A 23 g battery pack slides into a drone's tail and must stay there in a 10 g stop (2.3 N), yet come out with finger and thumb; this is the upper half of its case, 200,000 a year. Measured from the pack's front end and underside, the tray below has its rim 4.4 mm up, 25.2 × 84 mm with 1.8 mm corners, the bay's roof is 12.2 mm up, and a square ledge in that roof faces forward at 74.8 mm, while the craft ends at 78 mm. Inside are a cell up to 8.9 mm high from 25 to 72 mm, a socket 10 mm wide and up to 8.1 mm high at the front, a micro-USB socket of 7.5 × 2.5 mm in the +x side at 12 mm, and a charge lamp at x 3.4, 15.4 mm; 1.4 mm screws come up at x ±8.3, through a board 3.1 mm up at 20 mm and from towers 2.3 mm up at 76 mm.

The lid closes the case and also holds the pack in the craft, so I mould the catch into it. ABS suits both jobs. The walls are 0.9 mm and the top is 12 mm up, 0.2 mm under the bay's roof.

The catch is a tongue 20 mm long, 10.4 mm wide and 1.65 mm thick. Its barb stands 1.2 mm above the top, so it holds the ledge by 1 mm. The barb's front is a ramp, which lets the pack click in. A cross rib ties the tongue's root to the side walls. I expect about 4 N to release it, which needs a test. Three small ribs give the thumb grip on the end that stands proud.

The front edge slopes at 25° to find the bay. The socket mouths are notches open to the rim, so the mould needs no slides. A 2 mm hole shows the lamp, and four bosses take the screws.

The part in build123d (millimetres):

```python
"""Pack lid. z = 0 is the pack's underside; its front end is at y = -18, so the brief's lengths are y + 18."""

import math
from build123d import *

WALL = 1.0
THIN = 0.9  # the walls of the battery's case, which carry little
DRAFT = 1.0
RIB_DRAFT = 0.6
SHUT_OFF = 3.5  # the lean of a notch's sides, along which the halves of the mould close on each other
INSIDE_R = 0.3  # along the case's inside edges, under the top
SMALL_PILOT = 1.1
SMALL_BOSS = 3.2
PCB = 0.8
PACK_HALF = 12.6
PACK_H = 12
PACK_Y = (-18, 66)
PACK_SPLIT = 4.4
PACK_NOSE, NOSE_ANGLE = (0.6, 1.3), 25  # the lead-in under and over the pack's nose
GRIP_Y, GRIP_RIBS, GRIP_PITCH, GRIP_H = 61.2, 3, 1.9, 0.6  # ribs for finger and thumb, under and over the end that stands proud
PACK_SCREWS, PACK_TOWER = [(8.3, 2), (8.3, 58)], 2.3
USB_Y = -6
CHARGE_LAMP, CHARGE_LAMP_HOLE = (3.4, -2.6), 2  # the charger's red lamp shows through this hole in the lid
LATCH_L = 20
LATCH_W = 10.4
LATCH_T = 1.65
BARB = 1.2
BARB_Y = 56.6
PLUG_W = 10


def tan(degrees):
    return math.tan(math.radians(degrees))


def both(*points):
    """Each point, and its twin on the other side."""
    return [(s * p[0], *p[1:]) for p in points for s in (1, -1)]


def oblong(x0, x1, y0, y1):
    return [(x0, y0), (x1, y0), (x1, y1), (x0, y1)]


def shrunk(points, by):
    """An anticlockwise polygon with every side moved inward."""
    moved = []
    for before, p, after in zip(points[-1:] + points[:-1], points, points[1:] + points[:1]):
        m, n = ((Vector(*b) - Vector(*a)).normalized().rotate(Axis.Z, 90) for a, b in ((before, p), (p, after)))
        q = Vector(*p) + (m + n) * (by / (1 + m.dot(n)))
        moved.append((q.X, q.Y))
    return moved


def outline(points, z=0, r=0, inset=0):
    face = Face(Wire.make_polygon([(x, y, z) for x, y in shrunk(points, inset)]))
    return face.fillet_2d(max(r - inset, 0.2), face.vertices()) if r else face


def side_view(points, x):
    """A polygon of (y, z) in the plane at x."""
    return Face(Wire.make_polygon([(x, y, z) for y, z in points]))


def block(points, z0, z1, r=0, inset=0, draft=DRAFT):
    """An outline at z0, drafted toward z1."""
    lean = abs(z1 - z0) * tan(draft)
    return Solid.make_loft([outline(points, z, r, i).outer_wire() for z, i in ((z0, inset), (z1, inset + lean))], ruled=True)


def rib(x0, x1, y0, y1, root, tip, draft=RIB_DRAFT):
    """A rib of these sizes at its tip, thicker toward its root."""
    return block(oblong(min(x0, x1), max(x0, x1), y0, y1), tip, root, draft=-draft)


def boss(at, root, tip, d, draft=RIB_DRAFT):
    """A round boss or core pin along z, of diameter d at its tip."""
    plane = Plane((*at, tip), z_dir=(0, 0, root - tip))
    if not draft:
        return Solid.make_cylinder(d / 2, abs(root - tip), plane)
    return Solid.make_cone(d / 2, d / 2 + abs(root - tip) * tan(draft), abs(root - tip), plane)


def pin(at, z0, z1, d):
    return boss(at, z0, z1, d, 0)


def eased(core, end, r=INSIDE_R):
    """A core with the edges of its lower (0) or upper (-1) end rounded."""
    return core.fillet(r, core.edges().group_by(Axis.Z)[end])


def slab(x0, x1, y0, y1, z0, z1):
    return Solid.make_box(abs(x1 - x0), abs(y1 - y0), abs(z1 - z0), Plane((min(x0, x1), min(y0, y1), min(z0, z1))))


def pair(shape):
    """A feature of the left side, and its mirror image."""
    return [shape, shape.mirror(Plane.YZ)]


PACK_OUTLINE = oblong(-PACK_HALF, PACK_HALF, *PACK_Y)
CHARGER_TOP = PACK_TOWER + PCB


def pack_half(z, inset=0.0):
    half = block(PACK_OUTLINE, PACK_SPLIT, z + math.copysign(inset, PACK_SPLIT - z), 1.8, inset)
    way = math.copysign(1, PACK_SPLIT - z)
    nose = Plane((0, PACK_Y[0], z + way * PACK_NOSE[bool(z)]), z_dir=(0, tan(NOSE_ANGLE), way)).offset(inset)
    return (eased(half, -1 if z else 0) if inset else half).split(nose)


def grip_ribs(half, root, tip):
    return [block(oblong(-half, half, y - 0.4, y + 0.4), tip, root, draft=-10) for y in (GRIP_Y + k * GRIP_PITCH for k in range(GRIP_RIBS))]


def usb_mouth():
    """For a micro-USB B socket, 7.5 x 2.5."""
    return slab(PACK_HALF - 1.6, PACK_HALF + 0.5, USB_Y - 4.1, USB_Y + 4.1, CHARGER_TOP - 0.1, CHARGER_TOP + 3)


def lid_notches():
    """Open toward the rim: the connector's mouth, the USB mouth, and the room under the latch's end."""
    half = LATCH_W / 2 + 1
    return [rib(-PLUG_W / 2 - 0.1, PLUG_W / 2 + 0.1, PACK_Y[0] - 0.5, PACK_Y[0] + 1.6, PACK_SPLIT - 1, CHARGER_TOP + 5.2, SHUT_OFF), usb_mouth(),
            rib(-half, half, PACK_Y[1] - 1.6, PACK_Y[1] + 1, PACK_SPLIT - 1, PACK_H - THIN, SHUT_OFF)]


end, half = PACK_Y[1], LATCH_W / 2
with BuildPart() as lid:
    add(pack_half(PACK_H))
    add([pack_half(PACK_H, THIN), *lid_notches()], mode=Mode.SUBTRACT)
    add(pin(CHARGE_LAMP, PACK_H - THIN, PACK_H, CHARGE_LAMP_HOLE), mode=Mode.SUBTRACT)
    for (x, y), tip in zip(PACK_SCREWS, (CHARGER_TOP, PACK_TOWER)):
        add([boss(p, PACK_H - 0.5, tip, SMALL_BOSS) for p in both((x, y))])
        add([pin(p, 0, tip + 5, SMALL_PILOT) for p in both((x, y))], mode=Mode.SUBTRACT)
    # the latch: a tongue with a barb, which catches on the ledge in the bay's roof, and a thumb pad
    add(pair(slab(half, half + 1, end - LATCH_L, end + 1, PACK_H - WALL - 0.01, PACK_H + 1)), mode=Mode.SUBTRACT)
    add(slab(-half, half, end - LATCH_L - 1, end, PACK_H - LATCH_T, PACK_H - 0.5))
    add(rib(0.6 - PACK_HALF, PACK_HALF - 0.6, end - LATCH_L - 4, end - LATCH_L - 0.1, PACK_H - 0.5, PACK_H - LATCH_T))  # ties its root to the walls
    extrude(side_view([(BARB_Y - 3.5, PACK_H - 0.1), (BARB_Y, PACK_H - 0.1), (BARB_Y, PACK_H + BARB), (BARB_Y - 0.5, PACK_H + BARB)], -half),
            LATCH_W, dir=(1, 0, 0))
    add(grip_ribs(half - 0.3, PACK_H - 0.2, PACK_H + GRIP_H))

result = lid.part
```
